A hand grip must turn freely on a trainer's arm crank. This hub joins its bearing to the handle. All distances run outward from the crank's outer face.

- Bearing: double-row 3202, 35 mm outside diameter, from 10 to 25.9 mm. It must be held both ways and go in from the crank's side.
- The bearing's spindle ends at 28.5 mm.
- The handle is a steel tube, 20 mm outside and 16 mm inside, on the same axis. It starts at 40 mm.
- A soft hand guard with a 41 mm bore is stretched over the hub from 11 to 28 mm.
- The hand loads the handle with 150 N, 184 mm out, in any direction.
- The handle must never pull out or turn in the hub.
- Sweat and disinfectant.
- 400 a year.

Two sockets on one axis make this a turned part. The bearing end is 42 mm across, which stretches the guard by 1 mm and leaves 2.5 mm of wall outside the circlip's groove. The bearing is pressed in against a lip and closed by the circlip on the crank's side. Behind the lip a pocket clears the spindle's end.

Beyond the guard the hub tapers to a 30 mm neck. The handle's socket is 20.2 mm wide and 46 mm deep, more than two tube diameters. The fit leaves room for adhesive, and a 5 mm cross hole takes a spring pin, so the joint holds even if the bond fails.

At that hole the moment is 150 N × 116 mm = 17.4 Nm. The section left is about 1,590 mm³, so the stress is 11 MPa. Aluminium 6061-T6 is ample, and it keeps the moving grip light. Powder coating resists sweat.

The model, in FreeCAD:

```python
"""Grip hub. Z runs outward, and z = 0 lies 6 mm outside the crank's outer face."""

import math
import FreeCAD as App
import Part
from FreeCAD import Vector

TUBE_WALL = 2
BOSS_HALF = 47
B3202 = (15, 35, 15.9, 20.2)
CLIPS = {40: (42.5, 1.75, 1.85), 35: (37, 1.5, 1.6), 32: (33.7, 1.2, 1.3)}  # DIN 472: groove, clip, groove width
BORE_TIGHT = 0.02
FINGER_GAP = 25
ARM_SEAT = BOSS_HALF + FINGER_GAP
CRANK_T = 12
PEDAL_COLLAR = 4
GRIP_COLLAR = 10
CUP_START, CUP_FLOOR, CUP_END, CUP_LIP = 1, PEDAL_COLLAR + B3202[2], 23, 30  # bearing cup, along Z; the lip is a diameter
HANDLE_D = 20
HANDLE_START = 124
GRIP_HUB_D = 42
GRIP_NECK_D = 30
GRIP_TAPER = (22, 38)
GRIP_HUB_END = 80
HANDLE_PIN_AT = 62  # a slotted spring pin goes through hub and handle
SPRING_PIN_D = 5  # nominal diameter: that of the drilled hole


def chamfered(section):
    """The corners of a half section (radius, z, chamfer), with its chamfers put in."""
    points = []
    for before, here, after in zip(section[-1:] + section, section, section[1:] + section[:1]):
        corner = Vector(here[0], 0, here[1])
        c = here[2] if len(here) > 2 else 0
        if c:
            for other in (before, after):
                way = Vector(other[0], 0, other[1]) - corner
                points.append(corner + way * (c / way.Length))
        else:
            points.append(corner)
    return points


def turned(section):
    """A half section turned about Z."""
    points = chamfered(section)
    face = Part.Face(Part.makePolygon(points + points[:1]))
    return face.revolve(Vector(0, 0, 0), Vector(0, 0, 1), 360)


def cup(end):
    """The inside that takes a double-row 3202 bearing behind a circlip, from its far end to its mouth."""
    bore = (B3202[1] - BORE_TIGHT) / 2
    groove = CLIPS[B3202[1]][0] / 2
    groove_start = PEDAL_COLLAR - CLIPS[B3202[1]][2]
    return [(CUP_LIP / 2, end), (CUP_LIP / 2, CUP_FLOOR), (bore, CUP_FLOOR),
            (bore, PEDAL_COLLAR), (groove, PEDAL_COLLAR), (groove, groove_start), (bore, groove_start),
            (bore, CUP_START, 0.4)]


GRIP_HUB_Y = ARM_SEAT + CRANK_T + GRIP_COLLAR - PEDAL_COLLAR
HANDLE_STOP = HANDLE_START - GRIP_HUB_Y
HANDLE_WAY = HANDLE_D - 2 * TUBE_WALL
GRIP_HUB = [(GRIP_HUB_D / 2, CUP_START, 0.5), (GRIP_HUB_D / 2, GRIP_TAPER[0]), (GRIP_NECK_D / 2, GRIP_TAPER[1]), (GRIP_NECK_D / 2, GRIP_HUB_END, 2),
            (HANDLE_D / 2 + 0.1, GRIP_HUB_END, 0.5), (HANDLE_D / 2 + 0.1, HANDLE_STOP), (HANDLE_WAY / 2, HANDLE_STOP), (HANDLE_WAY / 2, CUP_END + 1), *cup(CUP_END + 1)]
blank = turned(GRIP_HUB)

# The drill starts and ends 1 mm outside the neck
pin_hole = Part.makeCylinder(SPRING_PIN_D / 2, GRIP_NECK_D + 2, Vector(-GRIP_NECK_D / 2 - 1, 0, HANDLE_PIN_AT), Vector(1, 0, 0))

result = blank.cut(pin_hole)
Part.show(result)
```
